- Roof of a 5-inch quadcopter frame; the battery and an action camera ride on it.
- Datum: controller stack's centre, y to the tail, mm.
- Eight standoffs below, M3: (±13.5, -77.7), (±12, -30), (±15, 30.3), (±16.2, 78).
- Upright 2 mm camera plates at x = ±13 have tabs 1.8 mm high at y = -71 (5.4 mm long) and y = -51.5 (5.5 mm). The roof must lift off them by hand.
- The flight camera's pivot is at y = -66, 15 mm below; it looks up by as much as 45 degrees with a 14 mm lens.
- Battery 260 g behind the camera, strapped round the plate; pull-outs reach 75 m/s².
- Antenna leads need a tie point at the tail.
- 500 a year, from a shop that routs sheet and moulds plastics; mass counts.

In a pull-out the battery presses with 0.26 × 75 = 19.5 N, spread over a plate that standoffs hold at least every 61 mm. So 2 mm phenolic laminate does, and seven windows take out what the battery doesn't need.

At 45 degrees the camera's axis meets the roof 15 mm ahead of its pivot, at y = -81. The nose is therefore notched back to about y = -71, between two horns that reach the front standoffs.

The front tab slots are 5.5 mm long for 5.4 mm tabs: they locate the camera plates but let go by hand. Their ends are square, with sideways reliefs for the cutter. At 2 mm the sheet also covers the 1.8 mm tabs, so nothing stands proud on top.

The sides draw in behind the stack, and two slots 1.9 mm wide at the tail take ties for the antenna leads.

The part in build123d (millimetres):

```python
"""Top plate."""

from build123d import *

TOP_T = 2
SIDE_T = 2
M3_CLEAR = 3.2
NOSE_POST, BROW_POST, WAIST_POST, TAIL_POST = (13.5, -77.7), (12, -30), (15, 30.3), (16.2, 78)
TIE_SLOT_W = 1.9
TOP_PLATE = [(6.6, -71, 6.8), (8, -82.3, 3), (17.2, -82.3, 3.5), (17.2, -48.5, 3), (15.9, -45.5, 3), (16.3, -29, 30), (18.6, -19.5, 10), (20.8, -14.5, 5),
             (19, -3, 40), (19.8, 9, 20), (22.6, 17.5, 6), (20.2, 25, 15), (19.4, 32, 4), (16.4, 36, 4), (15.8, 66.3, 4), (19.6, 71.8, 4), (19.6, 82.5, 4), (11, 82.5, 3), (5, 75.2, 8), (0, 72.5, 4)]
ANTENNA_TIE_SLOT = ((10.4, 75.6), (9, 73.2))
DIAMOND_WINDOW = [(0, 17.5, 2.5), (5.8, 27.3, 3), (0, 44.3, 1.7)]
SIDE_WINDOWS = [[(4.5, 46.5, 3), (9.3, 39, 0.9), (9.3, 68, 0.9), (4.5, 62.3, 2)],
                [(4.4, -0.7, 3), (11.5, -8.6, 0.9), (11.7, 6, 20), (15.6, 17, 2.5), (11.2, 23, 1.5), (4.4, 11.8, 6)],
                [(4.3, -24.8, 0.9), (13, -19.7, 0.9), (4.3, -6.5, 0.9)]]
CAMERA_W = 20
CAMERA_Y = -66
INSERT_FLANGE_T = 2
SIDE_X = CAMERA_W / 2 + INSERT_FLANGE_T  # inner face of a side plate
FRONT_TAB = -5
REAR_TAB = 14.5
TAB_L = 5.5
TAB_PLAY = 0.1
SLOT_RELIEF = 1.9


def outline(corners):
    """A face through (x, y, radius) corners."""
    with BuildSketch() as face:
        with BuildLine():
            FilletPolyline(*[c[:2] for c in corners], radius=[c[2] for c in corners], close=True)
        make_face()
    return face.sketch


def left(corners):
    return [(-x, y, r) for x, y, r in corners[::-1]]


def whole(half):
    """The corners of a symmetric outline, from its right half."""
    return half + left([c for c in half if c[0]])


def pairs(*places):
    return [(side * x, y) for x, y in places for side in (1, -1)]


def tie_slots(ends):
    with BuildSketch() as slots:
        middle = (Vector(ends[0]) + Vector(ends[1])) / 2
        SlotCenterPoint(middle, ends[1], TIE_SLOT_W)
        mirror(about=Plane.YZ)
    return slots.sketch


def tab_slots():
    """The front slots have square ends, relieved sideways for the cutter; the rear ones only guide their tabs."""
    x, width = SIDE_X + SIDE_T / 2, SIDE_T + TAB_PLAY
    with BuildSketch() as slots:
        with Locations(*pairs((x, CAMERA_Y + FRONT_TAB))):
            Rectangle(width, TAB_L - SLOT_RELIEF)
            with GridLocations(0, TAB_L - SLOT_RELIEF, 1, 2):
                SlotCenterToCenter(width, SLOT_RELIEF)
        with Locations(*pairs((x, CAMERA_Y + REAR_TAB))):
            SlotCenterToCenter(TAB_L, width, rotation=90)
    return slots.sketch


def deck_windows():
    with BuildSketch() as windows:
        add(outline(whole(DIAMOND_WINDOW)))
        for corners in SIDE_WINDOWS:
            add([outline(corners), outline(left(corners))])
    return windows.sketch


with BuildPart() as part:
    with BuildSketch():
        add(outline(whole(TOP_PLATE)))
        add([deck_windows(), tab_slots(), tie_slots(ANTENNA_TIE_SLOT)], mode=Mode.SUBTRACT)
    extrude(amount=TOP_T)
    with Locations(*pairs(NOSE_POST, BROW_POST, WAIST_POST, TAIL_POST)):
        Hole(M3_CLEAR / 2)

result = part.part
```
